Floor of a drone's hub: it ties three arms to two beams and carries the equipment. Datum: the machine's centre in plan, y toward the hub's nose.

- Beams, x = ±162: M4 at y = 246, 268, 290; 5 mm pins at 257, 279.
- Arm saddles centred at (0, 426), pointing along y, and (±153.3, 379.2), pointing outward and 10° forward: M4 on 44 (along) x 50; a 5 mm pin 20 mm inboard.
- M4: (±60, 247), (±134, 247), (±64, 222), (±105.2, 456.2).
- M3: (-98, 266), (-98, 306), (10, 266), (132, 266), (132, 300).
- 25 mm grommets: (±70, 420).
- Canopy outside: (±72, 493), (±148, 431), (±213, 427), (±226, 354), (±175, 260); wall 2 mm, then a 2 mm sponge strip, squeezed.
- Leg seats reach y = 223 at the beams; tank fittings pass at y = 212, |x| < 85.
- Each arm: 4 kN in the plate's plane.
- 1,000 a year.

The load lies in the plate's plane, so a flat sheet does the job. 4 kN over the 60 mm width of a saddle and 2.5 mm of thickness is 27 MPa on average. The tightest spot is the hole of the saddle's single pin, since the screws have clearance: 4 kN on 5 x 2.5 mm is a bearing pressure of 320 MPa. 6061-T6 yields in bearing at about 386 MPa, so the hole holds by a factor of 1.2, without counting the screws' grip.

With this many holes and an angled outline, laser cutting needs no tool and suits 1,000 a year. Only the 5 mm pin holes are drilled, in a jig, because the pins carry the shear and must fit. Screw holes have clearance: 4.5 mm for M4, 3.4 mm for M3.

The rim follows the canopy 3.5 mm inside its outer face. That leaves about 1.4 mm for the 2 mm sponge strip. At the back the edge stops at y = 226, 3 mm clear of the leg seats. A tongue runs on to y = 216 in the middle to reach the two screws at y = 222, and still clears the tank's fittings by 4 mm.

CAD program (CadQuery, mm):

```python
"""Lower plate."""

import math
import cadquery as cq

DRAFT = 1
CLEAR = {3: 3.4, 4: 4.5}  # clearance holes
WHEELBASE = 2028
ARM_Z = 615
SWEEP = 10  # of the side arms, away from the tank
SIDE_REACH, END_REACH = 669, 521  # from the canopy's face to the rotor
FRONT_ARMS = [  # bearing, heading, reach
    (30, SWEEP, SIDE_REACH),
    (150, 180 - SWEEP, SIDE_REACH),
    (90, 90, END_REACH),
]
BEAM_X = 162
BEAM_H = 46
FLOOR_Z = ARM_Z - BEAM_H / 2
PLATE_SCREWS = (246, 268, 290)
PLATE_PINS = (257, 279)
PIN_D = 5
CANOPY_PLAN = [(72, 493), (148, 431), (213, 427), (226, 354), (175, 260), (175, 222), (128, 240), (102, 240), (86, 255)]
CANOPY_Z = 587
CANOPY_WALL = 2
POST, POST_H = 10, 26
PLATE_T, PLATE_INSET, PLATE_TONGUE_Y, PLATE_TONGUE_X = 2.5, 3.5, 216, 80
GROMMET_AT = (70, 420)
GROMMET_HOLE = 25
CLAMP_AT = -67
CLAMP_BOLT = (44, 50)
CLAMP_PIN = -20  # a spring pin through each plate, clamp half and tube wall keys the root tube
BOARD_HOLES = [(-98, 266), (-98, 306), (10, 266), (132, 266), (132, 300)]
LEG_Y = 192
SEAT_L = 62
SOCKET_SCREW = (64, 222)
BRACKET_SCREWS = [(x, 247) for x in (-134, -60, 60, 134)]


def tan(degrees):
    return math.tan(math.radians(degrees))


def polar(radius, degrees):
    return radius * math.cos(math.radians(degrees)), radius * math.sin(math.radians(degrees))


def both(half):
    """A whole outline from its right half."""
    return [*half, *((-x, y) for x, y in reversed(half))]


def inset(points, by):
    """The corners of a polygon whose sides have moved inward."""
    corners = [cq.Vector(*p) for p in points]
    sides = list(zip(corners, corners[1:] + corners[:1]))
    hand = math.copysign(1, sum(a.cross(b).z for a, b in sides))
    normals = [cq.Vector(0, 0, hand).cross(b - a).normalized() for a, b in sides]
    moved = [p + (normals[i - 1] + normals[i]) * (by / (1 + normals[i - 1].dot(normals[i]))) for i, p in enumerate(corners)]
    return [(p.x, p.y) for p in moved]


def grid(across, along):
    return [(sx * across / 2, sy * along / 2) for sx in (1, -1) for sy in (1, -1)]


def frame(x, y, heading):
    return cq.Location((x, y, 0), (0, 0, 1), heading)


def spot(place, x=0, y=0):
    return (place * cq.Location((x, y, 0))).toTuple()[0][:2]


SIDES = (1, -1)
FRONT_FACES = [frame(*polar(WHEELBASE / 2, bearing), heading) * cq.Location((-reach, 0, 0)) for bearing, heading, reach in FRONT_ARMS]

CHEEK = cq.Vector(*CANOPY_PLAN[1]) - cq.Vector(*CANOPY_PLAN[0])
CHEEK_MID = cq.Vector(*CANOPY_PLAN[0]) + CHEEK * 0.5
CHEEKS = [frame(s * CHEEK_MID.x, CHEEK_MID.y, math.degrees(math.atan2(CHEEK.x, -s * CHEEK.y))) for s in SIDES]  # x points out of the canopy
POSTS = [spot(cheek, -CANOPY_WALL - POST / 2 - (FLOOR_Z + POST_H - CANOPY_Z) * tan(DRAFT)) for cheek in CHEEKS]
PLATE_BEAM_HOLES = [(s * BEAM_X, y) for s in SIDES for y in PLATE_SCREWS]
PLATE_BOLT_HOLES = [spot(face, CLAMP_AT + x, y) for face in FRONT_FACES for x, y in grid(*CLAMP_BOLT)]
PLATE_PIN_HOLES = [*both([(BEAM_X, y) for y in PLATE_PINS]), *(spot(face, CLAMP_AT + CLAMP_PIN) for face in FRONT_FACES)]
PLATE_BACK = LEG_Y + SEAT_L / 2 + 3


def lower_plate_plan():
    """The tank's fittings pass behind its tongue."""
    rim = inset(both(CANOPY_PLAN), PLATE_INSET)[:5]
    return both([*rim, (rim[-1][0], PLATE_BACK), (PLATE_TONGUE_X + 20, PLATE_BACK), (PLATE_TONGUE_X, PLATE_TONGUE_Y)])


plate = (
    cq.Workplane("XY")
    .polyline(lower_plate_plan())
    .close()
    .extrude(PLATE_T)
    .edges("|Z")
    .fillet(3)
    .faces(">Z")
    .workplane(origin=(0, 0, 0))
    .pushPoints([*PLATE_BEAM_HOLES, *PLATE_BOLT_HOLES, *BRACKET_SCREWS, *both([SOCKET_SCREW]), *POSTS])
    .hole(CLEAR[4])
    .pushPoints(BOARD_HOLES)
    .hole(CLEAR[3])
    .pushPoints(both([GROMMET_AT]))
    .hole(GROMMET_HOLE)
    .pushPoints(PLATE_PIN_HOLES)
    .hole(PIN_D)
)

result = plate
```
